- Clamps a track idler's plate to the hull side from within.
- The plate, 3 mm thick, lies outside a 9 mm plywood side. Two M5 x 20 screws pass through both, 59 mm apart on a level line.
- The plywood has an 8 mm wide slot for each screw, and plate, screws and this part move 16 mm along the slots when the belt is set.
- No spanner can be held on the inside while the screws are turned.
- These screws and the idler's own axle nut together hold 284 N of belt pull by friction.
- Dry conditions; two a year.

Both screws must tighten from outside alone, so two loose nuts won't do. One bar with both threads can't spin, because each screw stops it turning about the other.

I saw it from 16 x 6 mm aluminium flat, 76 mm long, and tap two M5 holes 29.5 mm either side of the middle. Six millimetres gives 7.5 turns of thread at 0.8 mm pitch. The screws reach 8 mm past the plywood, so they fill the thread and stand out by 2 mm.

The bar bridges the 8 mm slots with 4 mm of bearing above and below, and so spreads the clamping on the wood. It slides along with the plate when the screws are slackened.

CAD program (FreeCAD, mm):

```python
"""Nut bar."""

import FreeCAD as App
import Part
from FreeCAD import Vector

UP = Vector(0, 0, 1)
IDLER_BOLTS = [(70, 174), (129, 174)]
NUT_BAR = (76, 16, 6)  # inside the hull, so that the plate's two screws are worked from outside alone
NUT_BAR_AT = ((IDLER_BOLTS[0][0] + IDLER_BOLTS[1][0]) / 2, IDLER_BOLTS[0][1])


def drill(shape, d, spots, depth, way=UP):
    """Holes that enter at the spots, on a face that looks along way."""
    holes = [Part.makeCylinder(d / 2, depth + 1, p + way, -way) for p in spots]
    return shape.cut(holes)


bar = Part.makeBox(*NUT_BAR, Vector(-NUT_BAR[0] / 2, -NUT_BAR[1] / 2, 0))
bar = drill(bar, 5, [Vector(x - NUT_BAR_AT[0], 0, NUT_BAR[2]) for x, _ in IDLER_BOLTS], NUT_BAR[2] + 1)  # M5

result = bar.removeSplitter()
Part.show(result)
```
